On each side under a spraying drone's boom, a clamp grips a 14 mm round cross bar. Design the clamp's lowest piece, which closes round the bar from below and anchors the screws. Take the bar's axis as datum.

- Three M4 screws come down through the bar, in line along it at 15 mm spacing. Their tips end 13 mm below the axis.
- The piece above, 40 mm along the bar and 22 mm across, ends 1 mm above the axis. The two must not touch when tight.
- The screws are tightened from above, and nothing should need holding from below.
- A landing pulls the boom sideways across the bar with 180 N.
- The clamp is rinsed daily and wet with chemicals.
- Yearly need: 300.

Since nothing should need holding from below, the piece is its own nut. I make it a milled block of 6061-T6, anodised, with three M4 threads right through. Loose nuts would need holding.

The block is 40 × 22 mm, like its partner above, and 13 mm high. Its top face lies 1 mm below the bar's axis, which leaves a 2 mm gap to the upper piece, so the screws' tension goes into gripping the bar. The seat is a 14 mm round along the block's length.

Under the bar there are 7 mm of metal. The screws' tips end 13 mm below the axis, so each has 6 mm of thread, one and a half diameters. That is enough in this alloy for an M4 screw at clamp tension. The open thread ends also let rinse water drain. The sideways pull is shared by the seat's flanks and the screws that pass through the bar.

The part in CadQuery (millimetres):

```python
"""Bar cap. Closes round the cross bar, whose axis is x, and takes the clamp's screws."""

import cadquery as cq

BAR_D = 14
CLAMP_L = 40
CLAMP_W = 22
CLAMP_SCREW = 15
CLAMP_SINK = 6
BAR_CAP_T = 7
CLAMP_SCREWS = (-CLAMP_SCREW, 0, CLAMP_SCREW)  # the middle one pins boom and cross bar together, so that the legs can't spread

bar = cq.Workplane("YZ").circle(BAR_D / 2).extrude(CLAMP_L, both=True)

cap = (
    cq.Workplane("XY", origin=(0, 0, CLAMP_SINK - BAR_D / 2))
    .rect(CLAMP_L, CLAMP_W)
    .extrude(-(CLAMP_SINK + BAR_CAP_T))
    .cut(bar)
    .faces("<Z")
    .workplane(origin=(0, 0, 0))
    .pushPoints([(x, 0) for x in CLAMP_SCREWS])
    .hole(4)
)

result = cap
```
